A robot's tool spindle runs in two bearings, pushed up into a housing from below, and this cover keeps them there. All depths are below the lower face of the 40 mm outer ring. The inner ring, 28 mm across, turns with the spindle. The housing, 58 mm across for its last 16.5 mm, ends at 1.5 mm and has three M3 threads on a 49.5 mm circle. The tool flange, 40 mm across, turns between 5 and 13 mm; the gripper's mount follows directly beneath, with corners 35 mm from the axis. A 3 mm gauge pin has to pass sideways into the flange at 8 mm, 30 degrees anticlockwise from one of the threads as seen from above. As the tool turns, two 6 mm hoses and a 4 mm lead wind round the cover, and must not slip down onto those corners. In a crash the spindle pushes down with 1.8 kN. The room is 80 mm across. One per robot, 100 a year.

Clamping the bearings comes first. A spigot 39.9 mm across and 2.5 mm long reaches the outer ring while the cover's flange is still 1 mm from the housing. The three M3 screws therefore always press on the ring, whatever the bearings' exact width. In a crash each of them takes 1.8 / 3 = 0.6 kN.

The rest is a skirt round the tool flange. Its 41 mm bore leaves 0.5 mm all round, and it ends at 12 mm, 1 mm above the turning mount. Hoses wind on its smooth 58 mm outside, and a lip of 68 mm at the bottom holds them up. One above another, the two hoses and the lead take 6 + 6 + 4 = 16 mm; the skirt has 7.5 mm over its lip, and the rest lie on the housing, which is as wide. The gauge pin's hole goes through one side only.

Every one of these shapes is round, so the cover is turned from 6061. The screws are countersunk, to keep their heads clear of the mount.

The model, in build123d:

```python
"""Bearing cover. z = 0 is the upper face of its flange, 2.5 below the lower face of the outer ring, and z points up.
BEARING_TOP, BEARING_BOTTOM, COVER_Z and TOOL_ZERO_Z count from a plane 23 above that face of the ring.
It bears only by its spigot, on the outer ring. Its skirt runs round the tool flange, and the hoses wind on it and on the housing, above its lip."""

from math import cos, radians, sin, tan
from build123d import *

LEAD_IN = 0.5
GLUE_GAP = 0.1
CLEAR = {3: 3.4, 4: 4.5, 5: 5.5, 6: 6.6, 8: 9, 16: 17.5}
SUNK_HEAD = {3: (6.72, 2), 5: (11.2, 3)}  # ISO 10642
HOUSING_D, SHOULDER_BORE = 58, 35
BEARING_D = 40
BEARING_W = 12
BEARING_TOP = 1
BEARING_BOTTOM = BEARING_TOP - 2 * BEARING_W
COVER_T = 2
COVER_H = 9.5
COVER_SPIGOT = 2.5
COVER_BORE = 41
COVER_PCD = 49.5
COVER_LIP_D, COVER_LIP_T = 68, 2  # keeps wound hoses on the cover
COVER_Z = BEARING_BOTTOM - COVER_SPIGOT
TOOL_ZERO_Z = -31
TOOL_ZERO_PIN = 3
CUT = Mode.SUBTRACT


def polar(radius, angle):
    return radius * cos(radians(angle)), radius * sin(radians(angle))


def circle_of(pcd, count, first=0):
    return [polar(pcd / 2, first + 360 * k / count) for k in range(count)]


def level(points, z):
    return [(x, y, z) for x, y in points]


def facing(point, way):
    return Plane(point, z_dir=way).location


def turned(points):
    """A half section (radius, z), turned about Z."""
    with BuildPart() as solid:
        with BuildSketch(Plane.XZ):
            with BuildLine():
                Polyline(*points, close=True)
            make_face()
        revolve(axis=Axis.Z)
    return solid.part


def holes(points, way, d, depth, lead=0, point=False):
    """Holes that enter at the points and run along way; lead chamfers the mouth, point leaves a 140 degree drill point."""
    mouth = [(d / 2 + lead, 0), (d / 2, lead)] if lead else [(d / 2, 0)]
    tool = turned([(0, 0), *mouth, (d / 2, depth), (0, depth + point * d / 2 * tan(radians(20)))])
    return [facing(p, way) * tool for p in points]


PY = (0, 1, 0)
PZ = (0, 0, 1)
COVER_SCREWS = circle_of(COVER_PCD, 3, 60)


def cover_profile():
    r, spigot, lip, ledge = HOUSING_D / 2, (BEARING_D - GLUE_GAP) / 2, COVER_LIP_D / 2, COVER_LIP_T - COVER_H
    return [(spigot - 0.3, COVER_SPIGOT), (spigot, COVER_SPIGOT - 0.3), (spigot, 0), (r, 0), (r, ledge), (lip - LEAD_IN, ledge), (lip, ledge - LEAD_IN),
            (lip, LEAD_IN - COVER_H), (lip - LEAD_IN, -COVER_H)]


with BuildPart() as cover:
    add(turned([(SHOULDER_BORE / 2, -COVER_T), (SHOULDER_BORE / 2, COVER_SPIGOT), *cover_profile(), (COVER_BORE / 2, -COVER_H), (COVER_BORE / 2, -COVER_T)]))
    add(holes(level(COVER_SCREWS, -COVER_H), PZ, CLEAR[3], COVER_H, (SUNK_HEAD[3][0] - CLEAR[3]) / 2), mode=CUT)
    add(holes([(0, 0, TOOL_ZERO_Z - COVER_Z)], PY, TOOL_ZERO_PIN, HOUSING_D), mode=CUT)

result = cover.part
```
